A log splitter's pusher has an upright face, 160 mm wide, 167 mm high and 25 mm thick, on a flat sole. Two ribs behind it stiffen it and hold the pin that pulls it back. Design the rib.

Datum: the face's back and the sole's top.
- Pin, 25 mm nominal: axis 30 mm back, 74.5 mm up.
- The 60 mm rod end sits between the ribs, whose inner sides are 31 mm from the centre plane.
- The sole reaches 205 mm back.
- With the pusher home, the cylinder's end, 130 mm across and in line with the rod, comes to 73 mm behind the face.

Return pull: 70 kN per rib. A log on the face's top edge bends the face and both ribs together with 18.5 kNm. Dirty outdoor work. 1,200 a year.

The bending decides the depth, and the cylinder's end limits it. I make the rib 68 mm deep, 5 mm short of the cylinder, in 20 mm S355. Above the pin it tapers to 25 mm at the top, where the moment fades.

The weakest section is at the pin hole. Face and ribs together have 61,500 mm³ there, so 18.5 kNm gives about 300 MPa if the rod's end takes none of the tilt. That is below yield, but with little margin. The pin's 70 kN bears on 20 × 25 mm at 140 MPa.

A foot 5 mm high runs back to 120 mm, under the cylinder, and lengthens the weld to the sole. A 25 mm radius joins it to the rib. Stress peaks at this knee, at an estimated 400 MPa, and needs a test. The outline is laser cut.

The part in CadQuery (millimetres):

```python
"""Pusher rib."""

import cadquery as cq

TUBE = 40
FOOT_H = 70
BEAM = 140
DECK_T = 10
BEAM_Z = FOOT_H + TUBE
DECK = BEAM_Z + BEAM + DECK_T
GUIDE_H = 30
SLIDE_PLAY = 0.5
AXIS_H = 130
AXIS_Z = DECK + AXIS_H
ROD_PIN = 25
ROD_PIN_BACK = 30
FACE_H = 167
SHOE_T = GUIDE_H
SOLE_T = 25
RIB_T = 20
RIB_TOP = 25
RIB_W = 68
RIB_FOOT, RIB_TOE, RIB_KNEE_R = 120, 5, 25  # runs out under the gland
SHOE_Z = DECK + SLIDE_PLAY
SOLE_Z = SHOE_Z + SHOE_T
FACE_Z = SOLE_Z + SOLE_T

pin_z = AXIS_Z - FACE_Z
result = (
    cq.Workplane("XY")
    .polyline([
        (0, 0),
        (0, FACE_H),
        (-RIB_TOP, FACE_H),
        (-RIB_W, pin_z + 35),
        (-RIB_W, RIB_TOE),
        (-RIB_FOOT, RIB_TOE),
        (-RIB_FOOT, 0),
    ])
    .close()
    .extrude(RIB_T)
    .edges(cq.selectors.NearestToPointSelector((-RIB_W, RIB_TOE, RIB_T / 2)))
    .fillet(RIB_KNEE_R)
    .faces(">Z")
    .workplane(origin=(0, 0, 0))
    .pushPoints([(-ROD_PIN_BACK, pin_z)])
    .hole(ROD_PIN)
)
```
